The last reducer of a robot's wrist needs a housing round it that also holds the oil seal at the tool flange. Measure from the wrist's centre down the twist axis.

- The wrist's end face is at 53, 83 across, with eight M4 threads on a 71 circle.
- The reducer's flange, 79 across, lies on it from 53 to 61, with 4.5 mm holes on the same circle. Its body, 63 across, goes on to 89.
- The tool flange turns inside, with a 50 mm spigot whose end is at 105. Tools bolt on there, so stay short of it.
- A lip seal 50 x 60 x 7 keeps the grease in.

The part must press the reducer's flange on the wrist; the reducer's own bearing carries the 20 kg tool. Weight here loads every axis behind. Spatter and dust outside. Build rate: 60 a year.

The piece is round inside and out, so I turn it from both ends. Aluminium 6061 keeps weight off the end of the arm.

It must clamp the reducer's flange and not the wrist, so its rim stops at 53.5, half a millimetre short of the wrist's face. The inner shoulder at 61 presses on the flange. Eight long M4 screws pass through nose and flange into the wrist, and hold both at once.

The bore is 79.2 over the flange and 63 over the body. A short cone then leads down to the 60 mm seal seat, from 93 to 101. A 1 mm lip of 54 bore stops the seal from leaving outward.

Outside it is 84 across, which leaves 2.4 mm round the flange. The screw heads are sunk 6.5 mm into the end. That end is at 102, 3 mm short of the tool flange's face, and its edge is bevelled. A dimple in the rim marks zero.

The model, in CadQuery:

```python
"""Wrist nose."""

import cadquery as cq

WRIST = 105
CLEAR = {3: 3.4, 4: 4.5, 5: 5.5, 6: 6.6, 8: 9, 10: 11, 12: 13.5, 16: 18}


def zero_mark(level, r, angle, d=3):
    """A dimple in a rim of radius r. Each axis has one on either link: set in line, they give the motor's turn, and the absolute encoder gives the place within it.
    All are in line with the turret ahead, the lower arm upright, the forearm level, and the head hanging in front of the wrist."""
    depth, rise = 0.7 * d, 1  # rise: metal cleared above the face
    return (
        cq.Workplane("XY", origin=(0, 0, level))
        .polyline([(r + rise, 0), (r + rise, d / 2), (r - depth + 0.3 * d, d / 2), (r - depth, 0)])
        .close()
        .revolve(360, (0, 0), (1, 0))
        .rotate((0, 0, 0), (0, 0, 1), angle)
    )


def turned(outside, inside):
    """A turned piece, from its outside and its bore, each (diameter, z) with z rising."""
    corners = [(d / 2, z) for d, z in outside + inside[::-1]]
    return cq.Workplane("XZ").polyline(corners).close().revolve(360, (0, 0), (0, 1))


T_BODY_D = 63
T_FLANGE_D = 79
T_FLANGE = (29, 37)
T_CASE_BOLTS = (71, 8, 22.5)  # pitch circle diameter, count, start angle
NOSE_D = 84
T_SEAT = 53
T_OUT = T_SEAT + T_FLANGE[1]
NOSE_SEAL = (50, 60, 7)
NOSE_END, NOSE_SEAT = WRIST - 3, T_OUT - T_FLANGE[0]
NOSE_SEAL_Z = NOSE_END - 1
WRIST_NOSE = ([(NOSE_D, T_SEAT + 0.5), (NOSE_D, NOSE_END - 5), (NOSE_D - 10, NOSE_END)],
              [(T_FLANGE_D + 0.2, T_SEAT + 0.5), (T_FLANGE_D + 0.2, NOSE_SEAT), (T_BODY_D + 1, NOSE_SEAT), (T_BODY_D, NOSE_SEAT + 0.5), (T_BODY_D, T_OUT + 1), (NOSE_SEAL[1], T_OUT + 3), (NOSE_SEAL[1], NOSE_SEAL_Z), (54, NOSE_SEAL_Z), (54, NOSE_END)])

pcd, count, start = T_CASE_BOLTS

nose = (
    turned(*WRIST_NOSE)
    # screws
    .copyWorkplane(cq.Workplane("XY", origin=(0, 0, NOSE_END)))
    .polarArray(pcd / 2, start, 360, count)
    .cboreHole(CLEAR[4], 7.5, 6.5)
    .cut(zero_mark(NOSE_END - 10, NOSE_D / 2, 22.5, 2))
)

result = nose
```
